This is the turning shoulder block of a small hydraulic arm that works in sea water. Origin: on the upright slew axis, at the middle of the fixed knuckle; x along the stowed arm, z up.

- Knuckle: radius 11, 31.8 high over its bushes, on a 10 mm pin. The yoke turns 90° round it, toward -y.
- Slew cylinder: an eye 10 wide at z = 0, on an upright 10 mm pin at (19.4, 19.4). Its far end is fixed at (0, 124).
- Shoulder: a 10 mm pin along y at x = 50, z = 14. What it carries fills y = -33.8 to 41.8 and swings through 90° with the upper arm.
- Shoulder cylinder: an eye 10 wide centred at y = -20.25, on a pin along y at x = 47.1, z = -13.3.
- Skid: a fixed upright plate, whose near face lies at x = -44. Toward -y it ends along a line from y = -25, z = -58 to y = -93, z = 102.

Each cylinder can push with 4.1 kN. Add a place for a zinc anode of 44 x 14 x 7, and four M3 threads in the front face for a lamp's or camera's bracket. We build 40 arms a year.

Four pins in two directions must stay in line, so I mill the yoke from one block of 6061, 92 x 88 x 60, and ream paired holes together.

At the back a slot 32 high takes the knuckle with 0.2 of play. The slew cylinder's eye could sit in that same slot, but 4.1 kN in the middle of a 32 mm span would bend its pin to about 280 MPa. Two bosses therefore reach in to form a clevis of 10.4, right beside the eye. Pockets on both sides of them clear the knuckle and the cylinder as they swing.

In front, two cheeks 6 thick stand 76 apart and hold the shoulder pin. Even all of 4.1 kN on one hole is only 68 MPa of bearing. A pair of lugs between them, again 10.4 apart, holds the shoulder cylinder's eye.

The front cheek has an M4 thread for the anode, near its free end. Turned out by 90°, the cheek stands 4 from the skid's plate, and there the zinc, 7 thick, passes about 0.5 ahead of the plate's edge. That is too little: the bar sits on one screw, and strikes the edge if it is turned by 1.3°. The M4 thread must move down by 10, from z = 7 to z = -3, which makes the gap 4.8. Four M3 threads, 8 x 29 apart, take the bracket; where they face the plate, it and its screws must stand out by less than 4.

The yoke is tumbled to break its edges, then hard-anodised. The anode's seat and thread are masked, because the coat insulates and the zinc must touch bare metal. The four M3 threads are plugged, because the coat would jam their screws. A coat of 0.05 closes a hole by as much, so I ream the pin holes to 10.05 first.

The model, in build123d:

```python
"""Slew yoke. The brief's origin, the middle of the knuckle, lies at z = 58 here."""

from math import cos, radians, sin
from build123d import *

UNF_D = 11.11
UNF_PITCH = 1.27
G18_D = 9.73
G18_PITCH = 0.907
ARM_MID = 4
ARM_HALF = 44
CHEEK_T = 6
LINK_ANGLE = -16
LEVER = 27.5
EYE_T = 10
PIN_D = 10
LINK_W = 20
RAM_Y = LINK_W / 2 + 14.25
ARM_RANGES = {"slew": (0, 90), "shoulder": (-35, 55), "elbow": (0, 90)}  # degrees from the stowed pose
RAM_SHUT = 45  # between lever and link, with the rod drawn in
SHOULDER_SET = RAM_SHUT - ARM_RANGES["shoulder"][0]
SHOULDER = (50, 72)
SLEW_Z = 58
YOKE_Z = (28, 88)
YOKE_SLOT = 32
SLEW_BOSS_X, SLEW_BOSS_Y, CLEVIS_W, YOKE_FLOORS = 12, (9, 29), EYE_T + 0.4, (25, 31)
YOKE_SCREWS = [(x, z) for x in (30.5, 38.5) for z in (53, 82)]
YOKE_ANODE_AT = (69.5, 65)
PITCHES = {3: 0.5, 4: 0.7, 5: 0.8, 6: 1, 8: 1.25, 10: 1.5, 16: 2, UNF_D: UNF_PITCH, G18_D: G18_PITCH}
Y = Vector(0, 1, 0)
Z = Vector(0, 0, 1)
STANDING = (Align.CENTER, Align.CENTER, Align.MIN)
CUT = Mode.SUBTRACT


def polar(radius, angle, centre=(0, 0)):
    return centre[0] + radius * cos(radians(angle)), centre[1] + radius * sin(radians(angle))


SLEW_EYE = polar(LEVER, 90 - RAM_SHUT)
SHOULDER_EYE = polar(LEVER, LINK_ANGLE - SHOULDER_SET, SHOULDER)


def frame(at, z=Z, x=None):
    """A place with its z along one way and, if given, its x along another."""
    return Location(Plane(origin=at, z_dir=z, x_dir=x))


def rod(at, way, d, length, mode=Mode.ADD):
    with Locations(frame(at, way)):
        Cylinder(d / 2, length, align=STANDING, mode=mode)


def bore(at, way, d, depth):
    rod(at, way, d, depth, CUT)


def cone(at, way, d0, d1, length, mode=CUT):
    with Locations(frame(at, way)):
        Cone(d0 / 2, d1 / 2, length, align=STANDING, mode=mode)


def drilled(at, way, d, depth):
    """A blind hole that ends in the drill's point."""
    bore(at, way, d, depth)
    cone(Vector(at) + Vector(way) * depth, way, d, 0, 0.3 * d)


def tapped(at, way, d, depth):
    """A blind thread, drilled three pitches deeper."""
    bore(at, way, d, depth)
    drilled(at, way, round(d - PITCHES[d] + 0.01, 1), depth + 3 * PITCHES[d])


def block(xs, ys, zs, mode=Mode.ADD):
    with Locations((sum(xs) / 2, sum(ys) / 2, sum(zs) / 2)):
        Box(*(abs(b - a) for a, b in (xs, ys, zs)), mode=mode)


def outline(*points):
    """A sketch through corners (x, y) or (x, y, radius)."""
    turn = sum(a[0] * b[1] - b[0] * a[1] for a, b in zip(points, points[1:] + points[:1]))
    with BuildSketch() as sketch:
        Polygon(*[p[:2] for p in (points if turn > 0 else points[::-1])], align=None)
        for p in points:
            if len(p) > 2:
                fillet(sketch.vertices().sort_by_distance((*p[:2], 0))[0], p[2])
    return sketch.sketch


def oblong(xs, ys, radius):
    return outline((xs[0], ys[0], radius), (xs[1], ys[0], radius), (xs[1], ys[1], radius), (xs[0], ys[1], radius))


def slab(sketch, start, end, mode=Mode.ADD, plane=Plane.XY):
    extrude(plane.offset(start) * sketch, amount=end - start, dir=plane.z_dir, mode=mode)


(low, top), front, rear = YOKE_Z, ARM_MID - ARM_HALF, ARM_MID + ARM_HALF
gap, ram = (front + CHEEK_T, rear - CHEEK_T), ARM_MID - RAM_Y
slot, clevis = [(SLEW_Z - width / 2, SLEW_Z + width / 2) for width in (YOKE_SLOT, CLEVIS_W)]
with BuildPart() as part:
    slab(outline((-15, -12, 10), (24, front, 10), (77, front), (77, rear), (24, rear, 10), (-15, 12, 10)), low, top)
    block((-20, SLEW_BOSS_X), (-50, 50), slot, CUT)
    for ys, floor in zip(((-60, SLEW_BOSS_Y[0]), (SLEW_BOSS_Y[1], 60)), YOKE_FLOORS):
        slab(oblong(ys, slot, 5.5), SLEW_BOSS_X, floor, CUT, Plane.YZ)
    slab(oblong((0, 60), clevis, 5.1), SLEW_BOSS_X, YOKE_FLOORS[1], CUT, Plane.YZ)  # the two bosses that are left hold the slew cylinder's eye
    for zs in ((low, 37), (56, top)):
        slab(oblong((35, 100), gap, 4.5), *zs, CUT)
    slab(oblong((35, 100), (ARM_MID - LINK_W / 2 - 1, gap[1]), 4.5), low, top, CUT)
    slab(oblong((34, 100), (ram - CLEVIS_W / 2, ram + CLEVIS_W / 2), 4.5), low, top, CUT)  # clevis of the shoulder cylinder
    slab(oblong((55.5, 100), gap, 4.5), low, top, CUT)
    for at in ((0, 0), SLEW_EYE):
        bore((*at, low), Z, PIN_D, top - low)
    for x, z in (SHOULDER, SHOULDER_EYE):
        bore((x, front, z), Y, PIN_D, 2 * ARM_HALF)
    bore((YOKE_ANODE_AT[0], front, YOKE_ANODE_AT[1]), Y, 4, CHEEK_T)  # M4
    for x, z in YOKE_SCREWS:
        tapped((x, front, z), Y, 3, 9)

result = part.part
```
